Both pivots of a folding beam need a ring at each end of their bearings to take the beam's sideways push and keep the grease in, 240 rings a year. The ring sits on a hardened journal of 79.96 mm, in a 4.2 mm gap between a fixed steel face, in which the bearing fills a 100 mm bore, and a turning shoulder at least 105 mm across, whose corner with the journal has a radius of up to 1.6 mm. A cover round the inner rings leaves an opening of 112 mm; the shoulder swings through 135° at 50° a second, and grinding dust is about.

Steel would otherwise rub on steel, slowly and with little grease. A ring of CuSn12 bronze runs well against both faces; at 50°/s the shoulder rubs at no more than 0.87 x 55 = 48 mm/s, at the ring's own rim.

- **Thickness:** 4 mm in the 4.2 mm gap, which leaves the pivot 0.2 mm of play each way.
- **Outside:** 110 mm. It covers the bearing's 100 mm bore and rests on the fixed face beyond it, yet passes the cover's 112 mm opening.
- **Bore:** 80.1 mm, only 0.07 mm clear of the journal all round, so little grease gets out and little dust gets in.
- **Chamfer:** 2 mm, on the shoulder's side only. It clears the 1.6 mm corner radius, on which a square edge would ride. The bearing's side keeps its close bore.

The rings are turned from hollow bar, which wastes little bronze, then parted off and faced.

The part in build123d (millimetres):

```python
"""Thrust washer. It takes the pivot's end thrust and shuts the bearing's grease in; its chamfer clears the journal's root."""

from build123d import *

JOURNAL_D = 80
BUSH_FLANGE_D = 110
BUSH_FLANGE_T = 4


def outline(corners):
    """A closed outline through (u, v) or (u, v, corner radius)."""
    points = [c[:2] for c in corners]
    if sum(a[0] * b[1] - a[1] * b[0] for a, b in zip(points, points[1:] + points[:1])) < 0:
        points.reverse()
    with BuildSketch() as sketch:
        Polygon(*points, align=None)
        for corner in corners:
            if len(corner) == 3:
                fillet(sketch.vertices().sort_by_distance((*corner[:2], 0))[0], corner[2])
    return sketch.sketch


def turned(profile, mode=Mode.ADD, place=Location()):
    """A profile of (diameter, z), or with a corner radius, turned about z."""
    revolve(place * (Plane.XZ * outline([(p[0] / 2, *p[1:]) for p in profile])), Axis.Z.located(place), mode=mode)


bore = JOURNAL_D + 0.1
with BuildPart() as part:
    turned([(bore, 0), (BUSH_FLANGE_D, 0), (BUSH_FLANGE_D, BUSH_FLANGE_T), (bore + 4, BUSH_FLANGE_T), (bore, BUSH_FLANGE_T - 2)])

result = part.part
```
